When an ultrasound probe isn't connected to its scanner, its plug needs a parking place on the cart. Design that place. The plug is 64 mm wide, 30 mm thick and 110 mm high, with 4 mm corner radii; it weighs 300 g, and its cable leaves at the top. It parks upright, its underside 80 mm above the lower edge of a recess in the cart's end. The recess has a flat, vertical plastic back wall. It is 60 mm deep in its middle, but the cart's end is bowed, so 120 mm to the side it is only 47 mm deep. The plug's middle lies 85 mm to one side of the recess's middle, and the side wall is 57 mm further on. The holder sits on the back wall and must stay inside the recess. Staff drop the plug in and lift it out with one hand, and may lean on the holder with 50 N. It is wiped with disinfectant. Yearly need: 150.

An open-topped pocket does the job: the plug drops in, and half of it stands out to be gripped. The pocket is 66 × 32 mm, which leaves 1 mm round the plug, and 60 mm deep, so 50 mm of the plug stays free. On a closed floor, disinfectant that runs in would stay there, round the plug's lower end. So the floor has a drain slot across its middle, 10 mm wide and the full 32 mm from front wall to back wall. The plug would stand on a round hole there and shut it; of the slot it covers only 30 mm, so 2 mm stays open.

At 150 a year a mould isn't worth its price, so it is sintered in PA12 and painted to be wiped. Walls and floor are 3 mm, which makes the outside 72 × 38 × 63 mm. At the holder's outer side the recess is 47 mm deep, so the front stays 9 mm inside it. The corners follow the plug, 5 mm inside and 8 mm outside, so the wall stays even.

The back is flat and bonds straight to the recess. Between its rounded corners it offers 56 × 63 mm to the glue. Leaning on the front edge with 50 N, 38 mm out, pulls at its top with only 1,900 / 37,000 = 0.05 MPa.

The model, in FreeCAD:

```python
"""Holster, where it sits in the cart: z = 0 is the floor. The recess opens toward -x; its back wall is x = -402, its middle y = 0 and its lower edge z = 340."""

import FreeCAD as App
import Part
from FreeCAD import Vector


def slab(x0, x1, y0, y1, start, end, r=0):
    """A block between two heights, with its upright edges rounded by r."""
    block = Part.makeBox(x1 - x0, y1 - y0, end - start, Vector(x0, y0, start))
    if r:
        upright = [e for e in block.Edges if abs(e.Vertexes[0].Z - e.Vertexes[1].Z) > 1e-6]
        block = block.makeFillet(r, upright)
    return block


THERAPY = dict(half=462)
CONNECTOR_BAY = dict(depth=60)
SCANNER_PLUG = dict(y=85, z=420, wide=64, thick=30, wall=3, holster=60, drain=10)  # parked in the recess; drain: the width of the slot in the holster's floor

p = SCANNER_PLUG
back = CONNECTOR_BAY["depth"] - THERAPY["half"] - p["wall"] - 1
bottom, floor, top = p["z"] - p["wall"], p["z"], p["z"] + p["holster"]


def holster(grow, start, end):
    return slab(back - p["thick"] - grow, back + grow,
                p["y"] - p["wide"] / 2 - grow, p["y"] + p["wide"] / 2 + grow,
                start, end, 4 + grow)


def drain(start, end):
    """Runs from the pocket's front wall to its back wall, so that the plug can't cover all of it."""
    return slab(back - p["thick"] - 1, back + 1,
                p["y"] - p["drain"] / 2, p["y"] + p["drain"] / 2,
                start, end)


part = holster(p["wall"] + 1, bottom, top)
part = part.cut(holster(1, floor, top))
part = part.cut(drain(bottom, floor))

result = part.removeSplitter()
Part.show(result)
```
